Three fingers of a child's artificial hand turn on one common pin. It goes in from the little finger's side of the nylon palm, and only that end can be reached afterwards. When a finger breaks we must get the pin out again without harming the palm.

Distances from the palm's outer face, along the axis:
- seats reamed to 3.96 mm: 0 to 3.6, 12.8 to 18.4, and 32.8 to 38.4
- a loose guard hole of 4.6 mm from 53.6 on; another pin's end stands at 57.9; that pin is also 4 mm thick with a 0.4 mm chamfer, and is canted by 5 degrees
- fingers with 4.2 mm bores fill the three gaps between

Neither end may stand proud or touch the other pin. Each finger loads its gap with up to 20 N. The fingers swing 80 degrees, dry, in sweat and soapy water. One pin a hand, 40 hands a year.

I turn it from 4 mm stainless 303, which cuts and taps easily. It can pit in salty sweat, so that is to be tested. The plain bar gives a smooth bearing for the nylon fingers, and it is 0.04 mm tight in the reamed seats.

The length is 57 mm. Set 0.3 below the outer face, it ends at 57.3, which leaves 0.6 to the other pin on the axis, and 0.46 at the edge that the cant brings nearer.

The last finger is the hard case, since the guard hole does not support the pin until it has bent. Taken as a free arm from 38.4, the pin carries 20 N at about 7.6 mm: 152 N mm on a modulus of 6.3 mm³, or 24 MPa. That is small for this steel, so 4 mm is ample.

For removal the outer end is tapped M2, 6 mm deep in a 7.5 mm hole, with a 2.4 mm countersink. A common screw then serves as the puller. Both ends are chamfered by 0.4 mm, so that the pin finds each seat in turn and does not scrape it.

The part in CadQuery (millimetres):

```python
"""Knuckle pin. The origin is at its middle, and z runs toward the tapped outer end; the palm's outer face lies at z = 28.8."""

import cadquery as cq

PIN_CHAMFER = 0.4
DRILL_POINT = 0.3
KNUCKLE_D = 4
KNUCKLE_PIN = 57
PULL_THREAD, PULL_PITCH, PULL_DEEP, PULL_HOLE_DEEP, PULL_SINK = 2, 0.4, 6, 7.5, 2.4  # an M2 screw draws the pin out


def drilled(mouth, d, deep):
    """A blind hole, down from the mouth, with the drill's point."""
    return (
        cq.Workplane("XZ", origin=mouth)
        .polyline([(0, 0), (0, -deep - DRILL_POINT * d), (d / 2, -deep), (d / 2, 0)])
        .close()
        .revolve(360, (0, 0), (0, 1))
    )


def pin(d, length, edge=PIN_CHAMFER):
    return (
        cq.Workplane("XY")
        .circle(d / 2)
        .extrude(length / 2, both=True)
        .faces("|Z")
        .edges()
        .chamfer(edge)
    )


length = KNUCKLE_PIN

result = (
    pin(KNUCKLE_D, length)
    .faces(">Z")
    .workplane()
    .cskHole(PULL_THREAD, PULL_SINK, 90, depth=PULL_DEEP)
    .cut(drilled((0, 0, length / 2), PULL_THREAD - PULL_PITCH, PULL_HOLE_DEEP))
)
```
